The tether of an underwater vehicle ends in an eye round this piece, which passes its pull to the frame: 300 N straight aft, and at times a smaller pull from the side. It sits on a 14 mm anodised aluminium rod, which has a 4.5 mm wide, 1.6 mm deep spot in its aft side, 12 mm to one side of the eye's middle plane. The tether is 7.6 mm thick and should not bend tighter than 3.15 times that at its centre line. A clamp that closes the eye begins 44 mm aft of the rod's axis. Sea water throughout; 150 pieces a year.

A round grooved body suits the lathe, and acetal is smooth on the tether's jacket and inert on the anodised rod. The groove's centre line has a 24.2 mm radius. Its section is 0.2 mm larger in radius than the tether, so under pull the tether lies on the floor and its own centre line bends at 24 mm. That is 3.16 tether diameters, just over the 23.94 mm that it needs. A groove of 24 mm radius would bend it at 23.8 mm, or 3.13 diameters, and fall 0.14 mm short.

A sideways pull tries to lift the eye out. Two cheeks, 3 mm thick and 64 mm across, stand about 4 mm above the tether and end 12 mm short of the clamp. Their edges are chamfered 0.8 mm so that they do not cut the jacket.

The bore is 14.2 mm and, with a 30 mm hub on one side, 24 mm long. That gives 300/(14 × 24) = 0.9 MPa on the rod on average, and about 2 MPa at the end nearer the tether. Acetal swells and creeps, so friction alone would not hold it in place: an M4 set screw through the hub stands in the rod's spot.

The part in OpenSCAD (millimetres):

```openscad
// Thimble. The tether's eye lies in its groove, so that the pull goes to the frame and not to the tether's sealed entry into the housing.

$fn = 96;
eps = 0.01;

TOW_ROD_D = 14;
THIMBLE_R = 24.2;  // on the groove's floor the tether's own centre line bends at 24
THIMBLE_W = 14;
THIMBLE_HUB_D = 30;
THIMBLE_HUB_L = 10;
TETHER_D = 7.6;
THIMBLE_RIM_R = 32;  // the cheeks keep the clamped eye in its groove when the tether pulls abeam
THIMBLE_BREAK = 0.8;

THIMBLE_SCREW_D = 4;
THIMBLE_SCREW_Z = (THIMBLE_W + THIMBLE_HUB_L) / 2;
THIMBLE_GROOVE_R = TETHER_D / 2 + 0.2;
THIMBLE_BORE = TOW_ROD_D + 0.2;

// Half section, from the bore out to the rim
module section() {
    top = THIMBLE_W / 2;
    rim = THIMBLE_RIM_R;
    c = THIMBLE_BREAK;
    g = THIMBLE_GROOVE_R;

    polygon(concat(
        // lower cheek
        [[THIMBLE_BORE / 2, -top], [rim - c, -top], [rim, -top + c], [rim, -g - c], [rim - c, -g]],
        // groove
        [for (i = [0 : 48]) let (a = 270 - i * 180 / 48) [THIMBLE_R + g * cos(a), g * sin(a)]],
        // upper cheek
        [[rim - c, g], [rim, g + c], [rim, top - c], [rim - c, top]],
        // hub
        [[THIMBLE_HUB_D / 2, top], [THIMBLE_HUB_D / 2, top + THIMBLE_HUB_L], [THIMBLE_BORE / 2, top + THIMBLE_HUB_L]]
    ));
}

module thimble() {
    difference() {
        rotate_extrude() section();

        // screw hole, through one side of the hub
        translate([0, 0, THIMBLE_SCREW_Z])
            rotate([0, 90, 0])
                cylinder(d = THIMBLE_SCREW_D, h = THIMBLE_HUB_D / 2 + eps);
    }
}

thimble();
```
